Below the soft bumper band of a robot mower the hood needs a hard skirt, to keep feet and branches away from the wheels. Take the band's lower edge as height zero. The ground is then at −197 and the tyres' tops are at −57.

The band is 3 mm thick there, its outside 253 mm from the centre at mid-side, with bowed sides of about 5 m radius and corners of 81 mm radius. Behind it the hood offers sixteen bosses, 6 mm across with 2.3 mm holes, facing down at +11. Each side has four, at ±40 and ±100 mm from its middle, 243 mm out at mid-side and following the bow.

Cover at least 25 mm below the band at the corners. At the rear, charging arms must pass: leave 200 mm free across the middle, up to −12. All four sides should look alike.

Expect bumps of 3 J, kerb scrapes, frost and hosing. Yearly need: 2,000.

Scrapes and frost call for a tough plastic that bends before it cracks, so the skirt is injection-moulded PP, of an impact-copolymer grade because plain homopolymer turns brittle near 0 °C, with a wall of about 3 mm. It stands 0.7 mm proud of the band at the seam and curves inward to its lower edge at −28, so that it slides up over a kerb instead of catching.

The bosses lie behind the band. Sixteen lugs, 16.5 mm wide at the foot, therefore step inward at the seam and rise to +11, passing the band's inner face with at least 0.4 mm to spare. Each ends in a 2.5 mm seat with a 3.3 mm hole, for a screw from below.

The mould's cavity reaches up under each lug. Where it slides shut against the core, the lug's flanks lean 3.5°, which saves sixteen slides.

Each side is cut away up to −8. The opening is about 225 mm wide at its top and 280 at its foot, so the charging arms pass, and the other three sides match.

As drawn, the skirt fails to keep feet and low branches away from the wheels. Its edge hangs 169 mm above the ground and 29 mm above the tyres, so a shoe passes under it. The corners must reach down to about −157, 40 mm above the ground, and the openings narrow to little more than the arms' 200 mm. A deeper skirt would rub on the steered wheels' legs, which swing out to within 1 mm of its inside, while a bump pushes the hood up to 10 mm. Hood, band and skirt must therefore also grow by at least 12 mm to each side. A trial with shoes, children's too, must settle the edge's height; until then the wheels are unguarded.

The model, in CadQuery:

```python
"""Bumper skirt. Heights count from the ground; the band's lower edge, the brief's zero, is at SEAM_Z = 197."""

import cadquery as cq
from math import atan2, degrees, sqrt

WALL, THIN = 3, 2.5  # large mouldings, small mouldings
SHUT_OFF = 3.5  # lean of the edges along which the halves of a mould slide shut
CLEAR = {2.9: 3.3, 3: 3.4, 3.5: 4, 4: 4.5, 4.2: 4.8, 5: 5.5, 6: 6.6}
HOOD_HALF, HOOD_CORNER, HOOD_BOW = 242, 70, 5000  # plan at the hood's foot: half width, corner radius, radius of the bowed sides
SEAM_Z = 197
BAND_HALF = 253
SKIRT_LOW, SKIRT_HALF = 169, 245
ARCH_TOP, ARCH_HALF, ARCH_FOOT_HALF = 189, 118, 140  # cut-outs in the skirt
LUG_Z, LUG_OUT, LUG_ACROSS, LUG_W = 208, 243, (40, 100), 16.5  # skirt screws: height of the bosses' faces, distance out, places along each side; width of a lug
SIDES = (0, 90, 180, 270)


def outline(*corners):
    """A polygon; a third number rounds that corner."""
    points = [c[:2] for c in corners]
    sketch = cq.Sketch().polygon(points + points[:1])
    for corner in corners:
        if len(corner) > 2:
            nearest = cq.selectors.NearestToPointSelector((*corner[:2], 0))
            sketch = sketch.vertices(nearest).fillet(corner[2]).reset()
    return sketch


def turned(shape, angle):
    return shape.rotate((0, 0, 0), (0, 0, 1), angle)


def hood_ring(*corners):
    """A profile of half widths and heights, run round the hood."""
    behind = HOOD_BOW - HOOD_HALF
    centre = (sqrt(2 * (HOOD_BOW - HOOD_CORNER) ** 2 - behind**2) - behind) / 2  # of the corner's arc, in x and y
    lean = degrees(atan2(centre, centre + behind))  # half the angle of a bowed side

    def arc(radius, angle):
        profile = outline(*[(c[0] - HOOD_HALF + radius, *c[1:]) for c in corners])
        return cq.Workplane("XZ").placeSketch(profile).revolve(angle, (0, 0, 0), (0, 1, 0))

    side = turned(arc(HOOD_BOW, 2 * lean), -lean).translate((-behind, 0, 0))
    corner = turned(arc(HOOD_CORNER, 90 - 2 * lean), lean).translate((centre, centre, 0))
    quarter = side.union(corner, tol=1e-4)
    ring = quarter
    for turn in SIDES[1:]:
        ring = ring.union(turned(quarter, turn), tol=1e-4)
    return ring


LUG_POINTS = [(s * x, LUG_OUT - x**2 / (2 * HOOD_BOW)) for x in LUG_ACROSS for s in (-1, 1)]
SKIRT_INSIDE = [(BAND_HALF - WALL + 0.4, SEAM_Z), (BAND_HALF - WALL - 0.6, 182.6, 27), (SKIRT_HALF - 1.5, SKIRT_LOW)]


def skirt_arch():
    arch = outline((-ARCH_FOOT_HALF - 1, SKIRT_LOW - 1), (ARCH_FOOT_HALF + 1, SKIRT_LOW - 1), (ARCH_HALF, ARCH_TOP, 14), (-ARCH_HALF, ARCH_TOP, 14))
    return cq.Workplane("XZ", origin=(0, 260, 0)).placeSketch(arch).extrude(60)


top, inner = BAND_HALF + 0.7, BAND_HALF - WALL
skirt = hood_ring(*SKIRT_INSIDE, (SKIRT_HALF + 1, SKIRT_LOW), (SKIRT_HALF + 2.4, SKIRT_LOW + 1), (top - 1.2, 182, 30), (top, SEAM_Z))

for x, y in LUG_POINTS:  # lugs that reach up inside the band
    wall, low, step = y + inner - LUG_OUT, ARCH_TOP - 1, SEAM_Z - 1.5
    profile = [
        (wall + 1.5, low), (wall + 1.5, step), (wall - 0.5, step), (wall - 1, LUG_Z), (y - 4.5, LUG_Z),
        (y - 4.5, LUG_Z - THIN), (wall - 3.3, LUG_Z - THIN), (wall - 2.9, step - 0.5),
        (wall - 0.5, step - 2.5), (wall - 0.4, low),
    ]
    width = cq.Workplane("XY", origin=(x, y, low)).rect(LUG_W, 40).extrude(LUG_Z + 1 - low, taper=SHUT_OFF)
    lug = cq.Workplane("YZ", origin=(x, 0, 0)).polyline(profile).close().extrude(LUG_W, both=True).intersect(width)
    for turn in SIDES:
        skirt = skirt.union(turned(lug, turn))

arch = skirt_arch()
holes = cq.Workplane("XY", origin=(0, 0, LUG_Z - 4)).pushPoints(LUG_POINTS).circle(CLEAR[2.9] / 2).extrude(5)
for turn in SIDES:
    skirt = skirt.cut(turned(arch, turn)).cut(turned(holes, turn))

result = skirt
```
